- Cocks the air piston of a toy bead launcher once a turn, twice a second, then lets it fly.
- Datum: its own axis.
- Piston rack: acetal, five teeth, module 0.8, 20 degrees, 4 mm wide, pitch line 6.4 mm away; tooth tips 5.6 mm away, piston body 7.4 mm away. At rest, the tooth to be picked up waits 1.8 mm before the axis.
- Draw at least 15 mm, against 9.3 N of spring and 3 N of seal drag at the end. After release nothing may touch the rack.
- Jam: the stalled motor puts 40 N on a tooth.
- Drive hub: hexagon, 5 mm across flats, one corner skewed so that parts go on one way only.
- Height between the hub's shoulder and the lid: 4.15 mm.
- 100,000 a year.

The pitch radius of 6.4 mm is 16 teeth of module 0.8, and I keep only five of them. Four pitches give 10.1 mm of draw; the 1.8 mm pick-up and some 4.8 mm while the last tip slides out bring it to about 16.7 mm.

The bare rim is at the root radius of 5.4 mm, so the flying rack's tips pass it with 0.2 mm to spare. The leading tooth is cut down from 7.2 to 6.6 mm, or it would strike the rack's second tooth on its way in to the one behind.

PA66 stands shock and runs better on an acetal rack than acetal would. With 12.3 N on a 4 mm face, the tooth root, which has a radius of 0.3 mm, sees about 16 MPa. A jam brings about 52 MPa until the motor is cut off; at a sharp root, 1.18 mm thick, it would be about 66 MPa. Damp PA6 yields at about 45 MPa, so a jam could bend a tooth of it even with the radius. PA66 yields at about 55 MPa when damp. That is still near the limit. It is moulded flat, with the gate on the bare side, away from the teeth, and its skewed hexagon bore fixes the timing. On a plain rim the gate's mark would stand out into those 0.2 mm and could catch the rack's tips, so the rim has a flat there, 0.6 mm deep and opposite the middle tooth, which sinks the gate.

The part in FreeCAD (millimetres):

```python
"""Sector. Its lead tooth is cut short, to pass over the rack's second tooth."""

import math
import FreeCAD as App
import Part
from FreeCAD import Vector

SIDES = (-1, 1)  # left, right
BORE_DRAFT = 0.6
COARSE = 0.8
PRESSURE = 20
BACKLASH = 0.1
SECTOR_TEETH = 16
SECTOR_KEPT = 5
RACK_FACE = 4
SECTOR_HEX = 5
TOOTH_ROOT = 0.3  # radius at the teeth's roots, for a jam
GATE_WELL = 0.6  # so deep the gate is sunk, since the rack's tips pass close by


def polar(r, angle):
    return Vector(r * math.cos(math.radians(angle)), r * math.sin(math.radians(angle)), 0)


def hexagon(flats, turn=0, master=False):
    """With a master flat, which takes one corner off askew, it fits in one way only."""
    corners = [polar(flats / math.sqrt(3), turn + 60 * k) for k in range(6)]
    if master:
        corners[:1] = [corners[0] + (corners[k] - corners[0]) * share for k, share in ((-1, 0.2), (1, 0.45))]
    return corners


def involute(angle):
    return math.tan(angle) - angle


def half_tooth(module, count, r):
    """Half the angle that a tooth takes at radius r, in degrees."""
    base = module * count / 2 * math.cos(math.radians(PRESSURE))
    return math.degrees((math.pi * module - BACKLASH) / (2 * module * count) + involute(math.radians(PRESSURE)) - involute(math.acos(min(base / r, 1))))


def gear(module, count, kept, rounded, height):
    """A spur gear with a tooth on +x. A sector keeps that tooth and those that follow it clockwise."""
    pitch = module * count / 2
    root, tip = pitch - 1.25 * module, pitch + module
    foot = pitch * math.cos(math.radians(PRESSURE))
    flank = 0.55 * foot + 0.45 * tip
    angles, edges = [-360 * k / count for k in range(kept)], []

    def spot(r, side, centre):
        return polar(r, centre + side * half_tooth(module, count, r))

    for angle, following in zip(angles, angles[1:] + [-360]):
        right, left = SIDES
        edges.append(Part.LineSegment(spot(root, left, angle), spot(foot, left, angle)).toShape())
        edges.append(Part.Arc(spot(foot, left, angle), spot(flank, left, angle), spot(tip, left, angle)).toShape())
        edges.append(Part.LineSegment(spot(tip, left, angle), spot(tip, right, angle)).toShape())
        edges.append(Part.Arc(spot(tip, right, angle), spot(flank, right, angle), spot(foot, right, angle)).toShape())
        edges.append(Part.LineSegment(spot(foot, right, angle), spot(root, right, angle)).toShape())
        edges.append(Part.Arc(spot(root, right, angle), polar(root, (angle + following) / 2), spot(root, left, following)).toShape())
    solid = Part.Face(Part.Wire(edges)).extrude(Vector(0, 0, height))
    corners = [
        e for e in solid.Edges
        if abs(e.CenterOfMass.z - height / 2) < 0.01 and math.hypot(e.CenterOfMass.x, e.CenterOfMass.y) < root + 0.01
    ]
    return solid.makeFillet(rounded, corners)


def pad(corners, z0, z1, draft):
    """An outline drawn at z0 and extruded to z1, narrowing by its draft."""
    inset = abs(z1 - z0) * math.tan(math.radians(draft))
    narrowed = []
    for before, corner, after in zip(corners[-1:] + corners[:-1], corners, corners[1:] + corners[:1]):
        a, b = (corner - before).normalize(), (after - corner).normalize()
        narrowed.append(corner + (b - a) * (inset / a.cross(b).z))
    wires = []
    for points, z in ((corners, z0), (narrowed, z1)):
        raised = [p + Vector(0, 0, z) for p in points]
        wires.append(Part.makePolygon(raised + raised[:1]))
    return Part.makeLoft(wires, True, True)


def hex_bore(flats, end, waist, turn=0, master=False):
    """A hexagon hole that is closest at its waist, with draft and a lead-in toward its end."""
    mouth = flats + 2 * abs(end - waist) * math.tan(math.radians(BORE_DRAFT))
    bore = pad(hexagon(mouth, turn, master), end, waist, BORE_DRAFT)
    lead_in = pad(hexagon(mouth + 0.4, turn, master), end, end + math.copysign(0.4, waist - end), 35)
    return bore, lead_in


sector = gear(COARSE, SECTOR_TEETH, SECTOR_KEPT, TOOTH_ROOT, RACK_FACE)
short = COARSE * SECTOR_TEETH / 2 + 0.2
sector = sector.cut(Part.makeBox(9 - short, 2.4, RACK_FACE, Vector(short, -1.2, 0)))
rim, middle = COARSE * (SECTOR_TEETH / 2 - 1.25), -180 * (SECTOR_KEPT - 1) / SECTOR_TEETH
gate = Part.makeBox(GATE_WELL + 1, 6, RACK_FACE, Vector(rim - GATE_WELL, -3, 0))
sector = sector.cut(gate.rotated(Vector(0, 0, 0), Vector(0, 0, 1), middle + 180))  # the gate's flat, opposite the middle tooth
for hole in hex_bore(SECTOR_HEX + 0.02, 0, RACK_FACE, master=True):
    sector = sector.cut(hole)

result = sector.removeSplitter()
Part.show(result)
```
